The main cloth of a window cleaning robot must press lightly on the glass while suction loads the drive. This part carries the cloth and moves freely by 2 mm. Datum: robot centre on the glass, x forward, y left, z outward, mm; 40,000 a year, wet.

- Suction opening: 153 x 170, radius 8, centred at (−15, 0).
- Cloth: x −120.6 to 91, 222 wide, cut back at the rear corners beyond x −102, y ±94.5. It is 9 thick: 7 of foam, then 2 of pile. Air may pass only through the pile. It hangs on hook tape, 8 x 60 x 0.4.
- Chassis: underside z 13. Posts of 6 at (−110, ±76) and (80, ±76) stand in 12.8 pockets up to z 21.8, each with an 8 mm screw head under z 13.
- Springs: 8.2 across, 12 free, 0.4 N/mm; about 8 N together at rest.
- Clear 5 mm bosses at (−108.6, ±98.3), which reach down to z 7.4, and the rear rollers, 16 across at (−114.5, ±108.5), which span z 1.7 to 12.7. Leave access to 5.5 mm screw heads at (85, ±37), (52, ±103), (−86, ±103), (−107, ±49).
- A glued rubber lip seals the top to the chassis.

Four springs of 0.4 N/mm give 7.7 N when each is squeezed by 4.8 mm, so they need 7.2 mm of length. Measured down from z 21.8, that puts their seats at z 14.6. The plate itself lies at z 8 to 10, so each seat is the top of a cup, 11.6 mm across, that rises into the chassis' pocket. The cup slides on the post with 0.6 mm of play and hangs on the screw's head.

Small studs on the plate end at z 11 and meet the chassis after the 2 mm of travel.

Air must not pass through the side of the foam. A collar, 1.4 mm thick, runs round the opening and reaches down to z 1.2, 0.2 mm short of the pile.

The hook tapes lie in beds 0.4 mm deep, so the cloth's back seals flat on the plate. Holes of 6.6 mm let a screwdriver and the screws pass, and two notches in the edge clear the bosses.

One ABS moulding makes the frame, cups, collar and studs together.

CAD program (build123d, mm):

```python
"""Pad plate. It floats on four springs, so that the tracks keep their load whatever the cloth's thickness and firmness."""

from math import atan2, cos, degrees, radians, sin, tan
from build123d import *

SIDES = (1, -1)
CUT = Mode.SUBTRACT
BASE = (Align.CENTER, Align.CENTER, Align.MIN)
DRAFT, FINE_DRAFT = 1, 0.6
THIN = 1.6
RIB = 1.4
SMALL_BOSS = 4.8
BELLY = 13
TOWERS = [(x, s * y) for x, y in ((85, 37), (52, 103), (-86, 103), (-107, 49)) for s in SIDES]
ROLLER_X = 114.5
ROLLER_Y = 108.5
CORNER_ANGLE = 60  # the line from the body's corner out to the roller
BEAM_OFF = 0.9  # an optical sensor stands at each roller; its beam passes this far inward of the roller's axis
SENSOR_TIP, SENSOR_THROAT, SENSOR_SCREW, SENSOR_PEG = (BEAM_OFF + x for x in (-2.55, 2.35, 10.85, 15.85))  # the sensor's sizes count from its beam; its screw sits in the boss that the plate must clear
CLOTH_X = (-120.6, 91)
CLOTH_W = 222
CLOTH_NOTCH = (-102, 94.5)
PAD_R = 4
PLATE_LOW = 8
PLATE_TOP = 10
PAD_TRAVEL = 2
CHAMBER_X, CHAMBER_L, CHAMBER_W, CHAMBER_R = -15, 153, 170, 8  # the opening that the blower empties
COLLAR_T, COLLAR_LOW = 1.4, 1.2  # the plate's collar covers the cloth's inner edge down to its pile
PAD_POSTS = [(x, s * 76) for x in (-110, 80) for s in SIDES]
POST_D = 6
POST_PLAY = 0.6
POST_HEAD = 8
CUP_D = 11.6
CUP_TOP = BELLY + THIN
TAPE_L, TAPE_W, TAPE_T, TAPE_PITCH, TAPE_OFF = 60, 8, 0.4, 80, 6.5


def level(z):
    return Plane.XY.offset(z)


def lean(height, draft=DRAFT):
    return abs(height) * tan(radians(draft))


def mirrored(points):
    return [(x, s * y) for x, y in points for s in SIDES]


def posts(points, d, z0, z1, draft=FINE_DRAFT, mode=Mode.ADD):
    """Round posts of diameter d at z0, which narrow toward z1."""
    ends = (d / 2, d / 2 - lean(z1 - z0, draft))
    with Locations(*[(x, y, min(z0, z1)) for x, y in points]):
        if draft:
            Cone(*(ends if z1 > z0 else ends[::-1]), abs(z1 - z0), align=BASE, mode=mode)
        else:
            Cylinder(d / 2, abs(z1 - z0), align=BASE, mode=mode)


def holes(points, d, z0, z1, draft=0):
    posts(points, d, z0, z1, draft, CUT)


CORNERS = [Location((a * ROLLER_X, b * ROLLER_Y), degrees(atan2(-b * sin(radians(CORNER_ANGLE)), -a * cos(radians(CORNER_ANGLE))))) for a in SIDES for b in SIDES]  # x points inward
PLATE_TAPES = [place for a in SIDES for b in SIDES for place in (
    Pos(CHAMBER_X + a * (CHAMBER_L / 2 + TAPE_OFF), b * TAPE_PITCH / 2), Location((CHAMBER_X + a * TAPE_PITCH / 2, b * (CHAMBER_W / 2 + TAPE_OFF)), 90))]


def spots(places, *points):
    return [tuple((place * Pos(*point)).position)[:2] for place in places for point in points]


def pad_corners(inset=0.0):
    """The main cloth is cut back at the rear rollers; the plate behind it reaches a little nearer to them."""
    back, front, side = CLOTH_X[0] + inset, CLOTH_X[1] - inset, CLOTH_W / 2 - inset
    x, y = CLOTH_NOTCH[0] - 4 * inset, CLOTH_NOTCH[1] + 8 * inset
    half = [(back, -y), (x, -y), (x, -side), (front, -side)]
    return half + [(a, -b) for a, b in reversed(half)]


def chamber_outline(grow=0.0, mode=Mode.ADD):
    with Locations((CHAMBER_X, 0)):
        RectangleRounded(CHAMBER_L + 2 * grow, CHAMBER_W + 2 * grow, CHAMBER_R + grow, mode=mode)


def pad_outline(inset=0.0, opening=0.0):
    """A frame round the vacuum chamber."""
    with BuildSketch() as outline:
        Polygon(*pad_corners(inset), align=None)
        fillet(outline.vertices(), PAD_R)
        chamber_outline(opening, CUT)
    return outline.sketch


BRACE_SCREWS = spots(CORNERS, (SENSOR_SCREW, 0))


def tape_beds(places):
    """The hook tapes lie flush, so that the cloth's back seals on the face round them."""
    with BuildSketch(level(PLATE_LOW)) as beds:
        with Locations(*places):
            RectangleRounded(TAPE_W + 0.6, TAPE_L + 0.6, 2.3)
    extrude(beds.sketch, TAPE_T, mode=CUT)


with BuildPart() as plate:
    extrude(level(PLATE_LOW) * pad_outline(0.5), PLATE_TOP - PLATE_LOW)
    with BuildSketch(level(PLATE_LOW)):  # the collar
        chamber_outline(COLLAR_T)
        chamber_outline(0, CUT)
    extrude(amount=COLLAR_LOW - PLATE_LOW, taper=FINE_DRAFT)
    posts(PAD_POSTS, CUP_D, PLATE_TOP, CUP_TOP, 2)  # cups that slide on the posts and hang on the screws' heads
    holes(PAD_POSTS, POST_HEAD + POST_PLAY + 0.3, PLATE_LOW, BELLY, DRAFT)
    holes(PAD_POSTS, POST_D + POST_PLAY, BELLY, CUP_TOP)
    holes(TOWERS, 6.6, PLATE_LOW, PLATE_TOP, 3)  # the shell's screws are reached through these
    holes(BRACE_SCREWS, SMALL_BOSS + 2.4, PLATE_LOW, PLATE_TOP)
    tape_beds(PLATE_TAPES)
    with BuildSketch(level(PLATE_TOP)):  # studs that stop it on the chassis
        with Locations(*mirrored([(x, 106) for x in (-70, 36, 70)] + [(-112, 40), (78, 20), (78, 58)])):
            Rectangle(RIB, 5)
    extrude(amount=BELLY - PAD_TRAVEL - PLATE_TOP, taper=DRAFT)

result = plate.part
```
